Job: guide a robot track's energy chain. Length 2,880, butting against the next one. 300 a year.

The chain is 128 wide and 50 high. In places its upper run sinks on to the lower one and must stay between the walls, so two runs lie on each other. Measure from the near end and the centreline. The floor rests on a pan of 1.9 mm sheet, drilled to match, which lies on cross tubes 80 wide at y = 680, 1,400, 2,120 and 2,840, each with M6 threads at x = ±25. On the track's last section the tube at 2,840 is missing, and the far 720 mm hang free beyond the tube at 2,120. There the chain's loop and its lines may weigh 300 N.

Beams stand at x = ±180. The carriage passes 150 mm above the trough's floor. Indoors, dusty.

The chain needs a straight channel that also carries itself past the last tube. Sheet folded four times does both: a floor, two walls and two outward lips. It is laser-cut from 2.66 mm DC01, folded on the brake and powder-coated.

Inside, the channel is 140.7 wide, which gives the chain 6 mm a side. The walls stand 113 above the floor's upper face, so two runs of 50 stay between them. The lips bring the width to 204. They stiffen the upper edge and leave no sharp edge facing the chain.

With 300 N at its tip, the free end is bent by 300 x 720 = 216,000 N mm. On a section modulus of about 32,700 mm³ that is 7 MPa.

Four pairs of 6.6 mm holes meet the tubes; on the last section one pair stays empty. Both walls have a row of 12 mm holes every 480.

The model, in build123d:

```python
"""Trough."""

import math
from collections import namedtuple
from build123d import *

Cut = namedtuple("Cut", "place points d depth kind lead boss slope", defaults=(0, 0, 45))
PITCH = {3: 0.5, 4: 0.7, 5: 0.8, 6: 1, 8: 1.25, 10: 1.5, 12: 1.75, 16: 2, 20: 2.5}
CLEAR = {3: 3.4, 4: 4.5, 5: 5.5, 6: 6.6, 8: 9, 10: 11, 12: 13.5, 16: 17.5, 20: 22}
TAP_RUNOUT = 3  # pitches of drilled hole under a blind thread
PORT = 10
PORT_THREAD = 12
FLAT_CORNER = 10
CENTRE = ((0, 0),)
DOWN = (Align.CENTER, Align.CENTER, Align.MAX)
TO_X = Rot(0, 90, 0)


def lift(z):
    return Pos(0, 0, z)


def spread(points, centres):
    return tuple((x + u, y + v) for u, v in centres for x, y in points)


def bore(place, d, depth, points=CENTRE, lead=0, slope=45):
    return Cut(place, points, d, depth, "bore", lead, 0, slope)


def holes(place, points, thread, depth):
    """Clearance holes; the screw heads bear on the place."""
    return Cut(place, points, CLEAR[thread], depth, "hole")


def places(cut, frame=Location()):
    return [frame * cut.place * Pos(*p) for p in cut.points]


def machine(*cuts):
    """Takes the cuts out of the part that is being built."""
    for cut in cuts:
        with BuildSketch(*(Plane(p) for p in places(cut))) as outline:
            if isinstance(cut.d, tuple):
                RectangleRounded(*cut.d, FLAT_CORNER)
            else:
                Circle(cut.d / 2)
            if cut.boss:
                Circle(cut.boss / 2, mode=Mode.SUBTRACT)
        extrude(outline.sketch, -cut.depth, mode=Mode.SUBTRACT)
        with Locations(*places(cut)):
            if cut.kind == "tap":
                Cylinder(round(cut.d - PITCH[cut.d], 1) / 2, cut.depth + TAP_RUNOUT * PITCH[cut.d], align=DOWN, mode=Mode.SUBTRACT)
            if cut.kind == "port":
                Cylinder(PORT / 2, PORT_THREAD, align=DOWN, mode=Mode.SUBTRACT)
            if cut.lead:
                Cone(cut.d / 2, cut.d / 2 + cut.lead, cut.lead / math.tan(math.radians(cut.slope)), align=DOWN, mode=Mode.SUBTRACT)


SECTION = 2880
FOOT_PITCH = 720
TROUGH_W, TROUGH_H, TROUGH_OVER, TROUGH_T = 146, 116, 204, 2.66
TROUGH_SCREWS = ((-25, 0), (25, 0))
TROUGH_TAIL = 400  # beyond the bed, for the chain's loop at the far end of the travel
TROUGH_HOLES = holes(lift(TROUGH_T), spread(TROUGH_SCREWS, [(0, y) for y in range((FOOT_PITCH // 2 - TROUGH_TAIL) % FOOT_PITCH, SECTION, FOOT_PITCH)]), 6, TROUGH_T)
TIE_HOLE, TIE_Z, TIE_Y = 12, 82, range(320, SECTION, 480)
TIE_HOLES = bore(Pos(TROUGH_W / 2, 0, TIE_Z) * TO_X, TIE_HOLE, TROUGH_W, [(0, y) for y in TIE_Y])


def outline(points, plane=Plane.XY):
    """A polygon; a third number rounds its corner."""
    flat = [p[:2] for p in points]
    area = sum(a[0] * b[1] - a[1] * b[0] for a, b in zip(flat, flat[1:] + flat[:1]))
    with BuildSketch(plane) as sketch:
        Polygon(*flat[::1 if area > 0 else -1], align=None)
        for x, y, radius in (p for p in points if len(p) > 2):
            fillet(sketch.vertices().sort_by_distance((x, y, 0))[0], radius)
    return sketch.sketch


def folded(path, t, plane):
    """The section of a sheet with square bends, inside radius 1.25 t; the path is its middle line."""
    ways = [(Vector(b) - Vector(a)).normalized() for a, b in zip(path, path[1:])]
    sides = []
    for side in (1, -1):
        shifts = [Vector(-w.Y, w.X) * side * t / 2 for w in ways]
        bends = [(*tuple(Vector(p) + a + b)[:2], t * (1.75 - side * u.cross(v).Z / 2)) for p, a, b, u, v in zip(path[1:], shifts, shifts[1:], ways, ways[1:])]
        sides += [tuple(Vector(path[0]) + shifts[0])[:2], *bends, tuple(Vector(path[-1]) + shifts[-1])[:2]][::side]
    return outline(sides, plane)


wall, low, high = (TROUGH_W - TROUGH_T) / 2, TROUGH_T / 2, TROUGH_H - TROUGH_T / 2
with BuildPart() as part:
    extrude(folded(((-TROUGH_OVER / 2, high), (-wall, high), (-wall, low), (wall, low), (wall, high), (TROUGH_OVER / 2, high)), TROUGH_T, Plane.XZ), -SECTION)
    machine(TROUGH_HOLES, TIE_HOLES)

result = part.part
```
